A rotary handle works a breaker behind a door. This part turns with its axle, drives the switching pin, and lets a sprung plunger bar ON while the door is open.
- Angles: anticlockwise from the right, seen from the door, at OFF. Heights: from the axle's inner end toward the door.
- Axle: 9.9 mm, with flats 7 mm apart over its inner 3 mm.
- Pin: 5 mm, at radius 27.9, 225°; its 11 mm collar bears on this part.
- Travel: 90° clockwise to ON, 10° back to RESET.
- Plunger: 10 mm head at radius 43, -45°; height -5 to -2.5 with the door shut, 1.5 to 4 when risen.
- Door open: the head can rise from RESET to 10° past OFF, and bars the handle before 20°. From ON, OFF stays reachable.
- Screw bosses start at radius 42.
- Forced handle: 50 N x 38 mm = 1.9 N m.
- 3,000 a year.

Two radii do the interlocking. The plunger's head reaches in to radius 43 - 5 = 38. A disc of radius 34 passes it by 4 mm; a lobe of radius 40 catches it by 2 mm and still clears the screw bosses by 2.

The lobe starts with a notch 11 mm wide on -35°. Turned 10° toward ON, the notch stands over the 10 mm head, which can still rise. About 2° later the lobe's corner meets the head and the handle stops.

If the door is opened at ON, the head must stay down, or it would rise behind the lobe and bar OFF. So the lobe runs on to 58°, which at ON still covers the head.

The disc's 34 mm also support the pin's whole collar, which reaches 33.4. The axle's hole has two flats, 7.1 mm apart, to carry the torque.

All this is a flat outline, so I cut it by laser from 3 mm DC01, the length of the axle's flats, and zinc plate it.

CAD program (OpenSCAD, mm):

```openscad
// Operator cam. From RESET to 10 degrees past OFF, the door plunger's head can rise before the lobe and bar ON.

$fn = 192;

THROW = 21;
TOGGLE_R = 55;
HANDLE_TURN = 90;
AXLE_D = 10;
AXLE_PLAY = 0.1;
AXLE_FLATS = 7;
CAM_T = 3;
CAM_R = 34;
CAM_LOBE_R = 40;
CAM_LOBE = [-35, 58];
CAM_PIN_D = 5;
CAM_PIN_ANGLE = 225;
HEAD_D = 10;
SENSOR_R = 43;

function polar(radius, angle) = radius * [cos(angle), sin(angle)];

SLIDER_TRAVEL = 2 * TOGGLE_R * sin(THROW);
CAM_PIN_R = SLIDER_TRAVEL / 2 / sin(HANDLE_TURN / 2);
CAM_PIN_AT = polar(CAM_PIN_R, CAM_PIN_ANGLE);

module slot(start, end, width) {
    hull()
        for (point = [start, end])
            translate(point) circle(d = width);
}

module double_d(d, flats) {
    intersection() {
        circle(d = d);
        square([flats, d], center = true);
    }
}

module sector(r, first, last) {
    intersection() {
        circle(r);
        polygon([[0, 0], for (angle = [first, (first + last) / 2, last]) polar(2 * r, angle)]);
    }
}

module cam() {
    first = CAM_LOBE[0];
    last = CAM_LOBE[1];
    linear_extrude(CAM_T)
        difference() {
            union() {
                sector(CAM_LOBE_R, first, last);
                circle(CAM_R);
            }
            slot(polar(CAM_LOBE_R, first), polar(SENSOR_R, first), HEAD_D + 1);
            translate(CAM_PIN_AT) circle(d = CAM_PIN_D + AXLE_PLAY);
            double_d(AXLE_D, AXLE_FLATS + AXLE_PLAY);
        }
}

cam();
```
